Thirty magnets are glued inside a steel ring with alternating poles, so neighbours pull toward each other while the glue is wet. This part spaces them from one end. Dimensions are from the ring's axis and the magnets' end faces.

- Magnets: 9.6 mm wide with parallel sides, 35 mm long, every 12°. They fill the space between 103 mm and 107.9 mm diameter.
- Steel ring: bore 108 mm. At one end it steps in to 106 mm, 2 mm beyond the magnets, and the part fits between step and magnets.
- A fixed winding support, 100.6 mm across, stands inside the part's ring. Level with the magnets stands the fixed motor core, 102 mm across, which leaves an air gap of 0.5 mm to them.
- The same part serves both ends.
- It stays in the motor, warm and turning at up to 320 rpm.
- 20,000 a year.

Spacing 30 magnets with loose shims would be slow and uneven. A moulded comb sets them all at once: a ring 2 mm high, which fills the space at the step, with 30 fingers 6 mm long between the magnets. One at each end holds every magnet square, and the middle of the gaps stays free for glue.

The fingers are wedges, because parallel-sided magnets leave gaps that widen outward. They are about 0.9 mm thick at their thinnest, with 0.04 mm of play to each magnet at the root. One degree of draft eases moulding and leads the magnets in.

The ring runs from 103.3 to 107.3 mm. Its inside lies 0.15 mm behind the magnets' faces, so it never narrows the air gap. Its outside clears the steel, so the magnets centre it.

PA6-GF30 is not magnetic, and stiff enough for such thin fingers.

CAD program (CadQuery, mm):

```python
"""Magnet comb. Its ring's back is at z = 0, the magnets' end faces are at z = 2, and the fingers point up."""

import math
import cadquery as cq

POLES = 30
STATOR_D = 102
AIR_GAP = 0.5
MAGNET_T = 2.5
MAGNET_W = 9.6
RING_BORE = STATOR_D + 2 * (AIR_GAP + MAGNET_T)
COMB = (2, 6)  # a ring with fingers between the magnets: ring's height, fingers' length
COMB_D = (RING_BORE - 4.7, RING_BORE - 0.7)  # the magnets centre it
COMB_PLAY = 0.04  # on each side of a magnet
COMB_DRAFT = 1


def lean(height, angle):
    """How far a wall at that angle moves over that height."""
    return height * math.tan(math.radians(angle))


(inner, outer), high = (d / 2 for d in COMB_D), sum(COMB)
gaps = (
    cq.Workplane("XY")
    .workplane(offset=high)
    .polarArray((inner + outer) / 2, 0, 360, POLES)
    .rect(2 * MAGNET_T, MAGNET_W + 2 * (COMB_PLAY + lean(COMB[1], COMB_DRAFT)))
    .extrude(-COMB[1], taper=COMB_DRAFT)
)
comb = (  # one at each end of the magnets holds them at their pitch
    cq.Workplane("XZ")
    .polyline([(inner, 0), (outer, 0), (outer - lean(high, COMB_DRAFT), high), (inner + lean(high, COMB_DRAFT), high)])
    .close()
    .revolve(360, (0, 0, 0), (0, 1, 0))
    .cut(gaps)
)

result = comb
```
